Turning a regulator's knob must drive a nut down onto a spring. This part is the screw between them. Heights are from the underside of a thrust washer, 8.4 × 16 mm, which takes the spring's 700 N.

Above, the screw passes a roof, from 1.6 to 5.1 mm up, through a hole 8.25 mm at its narrowest. The knob's square socket, 6.45 mm wide at its mouth and 6.2 mm at its upper end, spans 5.6 to 17.6 mm up. It rises 4 mm when unlocked and must still drive.

Below, an M8 × 1.25 nut, 10 mm high and kept from turning, works between 2.5 and 24.4 mm down. Clockwise must lower it. The screw ends its travel at the top, and a 3 × 12 mm cross pin at the bottom. The chamber is 22 mm wide above the nut; below it the spring leaves 14 mm, free to 43 mm down.

Hand torque is 2 N·m at most. The screw is greased and works at 5 to 60 °C. Quantity: 100,000 a year.

The nut cannot turn and the screw cannot move along its axis, so a right-hand thread would raise the nut when turned clockwise. The thread is therefore left-handed.

A 15 mm collar, 2.5 mm thick, bears on the washer and is also the nut's upper stop. Its drag at full load is about 0.12 × 700 N × 5.9 mm = 0.5 N·m. The thread takes as much again: 700 N × (1.25 / 2π + 0.12 × 3.6 / cos 30°) mm = 0.5 N·m. The knob thus needs about 1 N·m, within the hand's 2 N·m.

Cold-heading steel C10C lets the collar and square be formed from wire. Turning would cut a 15 mm bar down to 8 mm over nearly all of its 47 mm length. The thread is then rolled and the part zinc plated. In the thread the spring causes only 700 / 36.6 = 19 MPa.

The 6 mm square is 12.4 mm long, so about 7 mm stays in the socket when the knob is lifted. Its corners are rounded to the 8 mm shank, to pass the roof. The cross hole is reamed to 2.98 mm to grip the pin.

The model, in build123d:

```python
"""Adjusting screw. M8 left-hand, so that clockwise raises the pressure. Origin under its collar"""

from math import radians, tan
from build123d import *

DRAFT = 2  # die castings
SUB = Mode.SUBTRACT
ROOF_Z = 68.5
CROWN_Z = 72
ADJUST_M, ADJUST_P, ADJUST_TURNS, SQUARE_AF = 8, 1.25, 9.5, 6
WASHER_T = 1.6
COLLAR_T = 2.5
NUT_H = 10
STOP_D = 3
NUT_Z = ROOF_Z - WASHER_T - COLLAR_T
NUT_TRAVEL = ADJUST_TURNS * ADJUST_P
STOP_Z = -NUT_H - NUT_TRAVEL - STOP_D / 2  # from the screw's collar
SCREW_TIP, SCREW_TOP, COLLAR_D, SQUARE_Z = STOP_Z - 4.5, 19.5, 15, CROWN_Z - NUT_Z - 0.5  # from the screw's collar


def slope(height, degrees=DRAFT):
    return height * tan(radians(degrees))


def outline(points, plane=Plane.XY):
    """A face through corners (u, v), or (u, v, radius) where they are rounded."""
    with BuildSketch(plane) as sketch:
        Polygon(*[p[:2] for p in points], align=None)
        for u, v, radius in (p for p in points if len(p) == 3):
            fillet(sketch.vertices().sort_by_distance((u, v, 0))[0], radius)
    return sketch.sketch


def turned(*profile, at=(0, 0, 0), along=(0, 0, 1), mode=Mode.ADD):
    """Revolves corners (radius, height) into the piece that is being built."""
    plane = Plane(at, z_dir=along)
    revolve(outline(profile, Plane(at, plane.x_dir, -plane.y_dir)), Axis(at, along), mode=mode)


def hole(at, along, *steps, draft=0):
    """A stepped hole: (diameter, depth) for each step. Cored holes narrow by their draft."""
    profile, start = [(0, 0)], 0
    for d, depth in steps:
        profile += [(d / 2, start), (d / 2 - slope(depth - start, draft), depth)]
        start = depth
    turned(*profile, (0, start), at=at, along=along, mode=SUB)


r = ADJUST_M / 2
with BuildPart() as part:
    turned((0, SCREW_TIP), (r, SCREW_TIP), (r, 0), (COLLAR_D / 2, 0), (COLLAR_D / 2, COLLAR_T), (r, COLLAR_T), (r, SCREW_TOP - 1), (r - 1, SCREW_TOP), (0, SCREW_TOP))
    hole((0, -r, STOP_Z), (0, 1, 0), (STOP_D - 0.02, ADJUST_M))
    with BuildSketch(Plane.XY.offset(SQUARE_Z)):
        Circle(ADJUST_M)
        Rectangle(SQUARE_AF, SQUARE_AF, mode=SUB)
    extrude(amount=20, mode=SUB)

result = part.part
```
